We need the piece that joins a pump head to its motor through the front wall of the case. Origin: drive axis at the wall's outer face, z outward, y up, mm.

Behind the 1.5 mm wall sits a NEMA 23 motor: 57 square, M4 screws on a 47.14 square that reach z 9, and a 38.1 pilot that reaches z 0.1 through a 44.4 hole in the wall. The head's flat back lies at z 30. It has 6.2 sockets, 5 deep, at (±19.5, 0), and M4 screws at (±29, −19.5) that reach in to z 21.

A 24 mm coupling turns between z 4.5 and 29.5; a key must reach its set screw at z 11.5 from below. The drive gives 2 N·m, and a hand may press 60 N down on the head at z 54. Spills and cleaners reach the piece. 1,500 a year.

Motor and head must share one axis, so both locate on this block and not on the thin wall. It is 6061-T6 aluminium, sawn from extruded bar and milled from both ends. Whether the bare metal stands the cleaners is to be tested.

A 44 mm ring, 1.2 mm high, enters the wall's hole and takes the motor's pilot in a 38.2 mm seat. At the other end two 6 mm holes, 9 mm deep, hold dowels for the head. The 25 mm bore clears the coupling by 0.5 mm all round, and a 4 mm hole from below leads to the set screw.

The first 14 mm match the motor at 57 mm square. The block then widens to 70 × 60 mm, which leaves 4 mm of metal beside the head's threads. All threads are M4, 12 mm deep. A push of 60 N at 54 mm loads each upper motor screw by only about 31 N.

The part in OpenSCAD (millimetres):

```openscad
// Mounting block. Houses the coupling. Its ring takes the NEMA 23 pilot, its dowels centre the head.

$fn = 96;
eps = 0.01;

GAP = 28;
REAR_T = 10;
BLOCK_T = 30;  // the head is centred on the case and stands off on its mounting block
SEAT = -GAP / 2 - REAR_T;
MOUNTS = [for (x = [-29, 29]) [x, -19.5]];
PEGS = [for (x = [-19.5, 19.5]) [x, 0]];
PEG_D = 6;
MOTOR_W = 57;
MOTOR_PITCH = 47.14;
PILOT_D = 38.1;
MOTOR_HOLES = [for (x = [-1, 1], y = [-1, 1]) [x, y] * MOTOR_PITCH / 2];
BLOCK = [70, 60, 6];  // width, depth, corner radius
BLOCK_BORE = 25;
NECK = [MOTOR_W, MOTOR_W, 5];
NECK_L = 14;
BLOCK_TAP = 12;
DOWEL_DEEP = 9;
RING_D = 44;
RING_H = 1.2;
PILOT_SEAT = PILOT_D + 0.1;
PILOT_DEEP = 2;
ACCESS_D = 4;
COUPLING_L = 25;
GRUB_Z = 7;
WALL_Z = SEAT - BLOCK_T;  // the case front, seen from the head
COUPLING_Z = SEAT - 0.5 - COUPLING_L;
ACCESS_Z = COUPLING_Z + GRUB_Z - WALL_Z;

module rounded_block(size, z, height) {
    radius = size[2];
    translate([0, 0, z])
        linear_extrude(height)
            offset(r = radius)
                square([size[0] - 2 * radius, size[1] - 2 * radius], center = true);
}

// blind holes from the top face
module top_holes(points, d, depth) {
    for (p = points)
        translate([p[0], p[1], BLOCK_T - depth])
            cylinder(d = d, h = depth + eps);
}

difference() {
    union() {
        rounded_block(NECK, 0, NECK_L + eps);
        rounded_block(BLOCK, NECK_L, BLOCK_T - NECK_L);
        translate([0, 0, -RING_H])
            cylinder(d = RING_D, h = RING_H + eps);
    }

    // coupling bore and pilot seat
    translate([0, 0, -RING_H - eps]) {
        cylinder(d = BLOCK_BORE, h = RING_H + BLOCK_T + 2 * eps);
        cylinder(d = PILOT_SEAT, h = PILOT_DEEP + eps);
    }

    // from below, for the set screw's key
    translate([0, 0, ACCESS_Z])
        rotate([90, 0, 0])
            cylinder(d = ACCESS_D, h = MOTOR_W);

    for (p = MOTOR_HOLES)
        translate([p[0], p[1], -eps])
            cylinder(r = 2, h = BLOCK_TAP + eps);

    top_holes(MOUNTS, 4, BLOCK_TAP);
    top_holes(PEGS, PEG_D, DOWEL_DEEP);
}
```
